- Carries a drone's mapping camera, closes its belly bay and takes the landings.
- Datum: bay centre; x left, y aft, z up from 2 below the skin, in mm.
- Bay: 85 × 177, corners 6.5. The frame above has its underside at z 14, M4 nuts at y −68 and 76, and a window 77 × 122 centred at y 3. Room above to z 84.
- Gasket under the frame: 4 wide, 3 thick, to be squeezed by 1.
- Camera, 0.4 kg: lens axis x −4, y 0; lens 63 across, front at z 14; body front at z 36; base at x 28.5 with a 1/4-20 socket at z 56.
- Two foam pads, 60 × 20 × 35, at y ±44.5. Two rubber bushes: neck 10 × 1.5, flange 14 × 1.5.
- Window glass: 50 × 2; clear view 44.
- Loads: 141 N from the ground, 16 N from the camera. Grit, sun.
- 1,500 yearly, plus spares.

One part has to be door, mount and wear part, and 1,500 a year plus spares pays for a mould. ASA stands sun and scraping.

It is a tray of 84 × 176 × 12 with 2 mm walls, and leaves 0.5 all round in the bay. Its front is a ramp, 22 long and 7 high, that starts inside the bay, so stubble finds no edge. The rim stops at z 12 and squeezes the gasket to 2; bosses reach z 14 and stop on the frame. The uneven screw spacing lets it fit only ramp first.

Four ribs, 6 high, stiffen the floor and hold the pads between them. The port is 44 wide, coned to 58 outside; the glass sits 3.5 above the ground face.

An ear, 26 wide and 4.2 thick at its foot, takes the tripod screw through the bushes. With 16 N at 54 mm it sees about 11 MPa, even without its two edge ribs.

CAD program (OpenSCAD, mm):

```openscad
// Camera cradle.

$fn = 96;
eps = 0.01;

GLUE = 0.1;  // bond line
CAMERA_X = -4;
CAMERA_Z = 36;
CAMERA_BASE = 32.5;
CRADLE = [84, 176, 12];
CRADLE_R = 6;
CRADLE_WALL = 2;
CRADLE_DRAFT = 1;
CRADLE_RAMP = [22, 7];  // length and rise
CRADLE_RIB = [1.4, 8];  // thickness and height
CRADLE_RIBS_Y = [-56, -33, 33, 56];
CRADLE_SCREWS_Y = [-68, 76];  // uneven, so that it fits ramp first only
CRADLE_BOSS = [12.6, 8.6];  // outside, counterbore
CRADLE_SEAT = 2.5;
GLASS_D = 50;
GLASS_Z = 3.5;
PORT_D = 44;
PORT_MOUTH = 58;
EAR = [4.2, 26, 67];  // thickness and width at the foot, height
EAR_RIB = [7.6, 2.6];  // a rib's depth and thickness
EAR_DRAFT = 0.6;
BUSH_D = 10;
BUSH_T = 1.5;
EAR_X = CAMERA_X + CAMERA_BASE + 2 * BUSH_T;
TRIPOD_Z = CAMERA_Z + 20;
GASKET_T = 3;
GASKET_SQUEEZE = 1;
BAY_FRAME_Z = CRADLE[2] + GASKET_T - GASKET_SQUEEZE;
CLEAR_M4 = 4.5;

// A centred rectangle, drawn upwards and narrowing by the draft on every side.
module drafted_block(size, high, draft) {
    loss = 2 * high * tan(draft);
    linear_extrude(height = high, scale = [1 - loss / size[0], 1 - loss / size[1]], slices = 1)
        square(size, center = true);
}

// A block on the cradle's corner centres, with corner radii r1 below and r2 above.
module rounded_block(high, r1, r2) {
    hull()
        for (x = [-1, 1], y = [-1, 1])
            translate([x * (CRADLE[0] / 2 - CRADLE_R), y * (CRADLE[1] / 2 - CRADLE_R), 0])
                cylinder(h = high, r1 = r1, r2 = r2);
}

// What lies under the ramp at the cradle's front.
module under_ramp(lift = 0) {
    run = CRADLE_RAMP[0];
    rise = CRADLE_RAMP[1];
    front = -CRADLE[1] / 2;
    translate([-100, 0, 0])
        rotate([90, 0, 90])
            linear_extrude(height = 200)
                polygon([
                    [front - 2 * run, 3 * rise + lift],
                    [front - 2 * run, -5],
                    [front + run, -5],
                    [front + run, lift]
                ]);
}

module room() {
    high = CRADLE[2] - CRADLE_WALL;
    r = CRADLE_R - CRADLE_WALL;
    difference() {
        translate([0, 0, CRADLE_WALL])
            rounded_block(high + eps, r - high * tan(CRADLE_DRAFT), r + eps * tan(CRADLE_DRAFT));
        under_ramp(CRADLE_WALL);
    }
}

// A plate with a rib along each edge; the fillets between them grow with the draft.
module ear() {
    left = EAR_X - EAR[0] / 2;
    foot = CRADLE_WALL / 2;  // the recess starts inside the tray's floor
    top = EAR[2] + eps;
    difference() {
        translate([left + EAR_RIB[0] / 2, 0, 0])
            drafted_block([EAR_RIB[0], EAR[1]], EAR[2], EAR_DRAFT);
        hull()
            for (x = [left + EAR[0], left + 2 * EAR_RIB[0]], side = [-1, 1])
                translate([x, side * (EAR[1] / 2 - EAR_RIB[1]), foot])
                    cylinder(h = top - foot, r1 = foot * tan(EAR_DRAFT), r2 = top * tan(EAR_DRAFT));
    }
}

// A ribbed tray whose outer face, z = 0, stands proud of the belly skin. Its ramp starts inside the rebate, and the rebate's
// rear edge lies in its lee. The rim presses the gasket until the bosses meet the frame; the ear holds the camera on its pads.
module cradle_body() {
    difference() {
        union() {
            difference() {
                rounded_block(CRADLE[2], CRADLE_R, CRADLE_R - CRADLE[2] * tan(CRADLE_DRAFT));
                room();
            }
            for (y = CRADLE_RIBS_Y)
                translate([0, y, 0])
                    drafted_block([CRADLE[0] - CRADLE_WALL, CRADLE_RIB[0]], CRADLE_RIB[1], CRADLE_DRAFT);
            for (y = CRADLE_SCREWS_Y)
                translate([0, y, 0])
                    cylinder(h = BAY_FRAME_Z, r1 = CRADLE_BOSS[0] / 2,
                             r2 = CRADLE_BOSS[0] / 2 - BAY_FRAME_Z * tan(CRADLE_DRAFT));
            translate([CAMERA_X, 0, CRADLE_WALL])
                cylinder(h = GLASS_Z + 1 - CRADLE_WALL, r1 = PORT_MOUTH / 2 + CRADLE_WALL, r2 = GLASS_D / 2 + 1.5);
            ear();
        }
        translate([CAMERA_X, 0, GLASS_Z])
            cylinder(h = CRADLE[2] - GLASS_Z, d = GLASS_D + 2 * GLUE);
        under_ramp();
    }
}

// The lens port, whose shallow cone rides over grit, and the screws' counterbores.
module cradle_holes() {
    translate([CAMERA_X, 0, 0])
        rotate_extrude()
            polygon([
                [0, -eps],
                [PORT_MOUTH / 2, -eps],
                [PORT_MOUTH / 2, 0],
                [PORT_D / 2, GLASS_Z - 1],
                [PORT_D / 2, GLASS_Z + eps],
                [0, GLASS_Z + eps]
            ]);
    for (y = CRADLE_SCREWS_Y)
        translate([0, y, 0])
            rotate_extrude()
                polygon([
                    [0, -eps],
                    [CRADLE_BOSS[1] / 2, -eps],
                    [CRADLE_BOSS[1] / 2, 0],
                    [CRADLE_BOSS[1] / 2 - 0.15, BAY_FRAME_Z - CRADLE_SEAT],
                    [CLEAR_M4 / 2, BAY_FRAME_Z - CRADLE_SEAT],
                    [CLEAR_M4 / 2, BAY_FRAME_Z + eps],
                    [0, BAY_FRAME_Z + eps]
                ]);
}

difference() {
    cradle_body();
    cradle_holes();
    translate([EAR_X, 0, TRIPOD_Z])
        rotate([0, 90, 0])
            cylinder(h = EAR[0] + 2, d = BUSH_D, center = true);
}
```
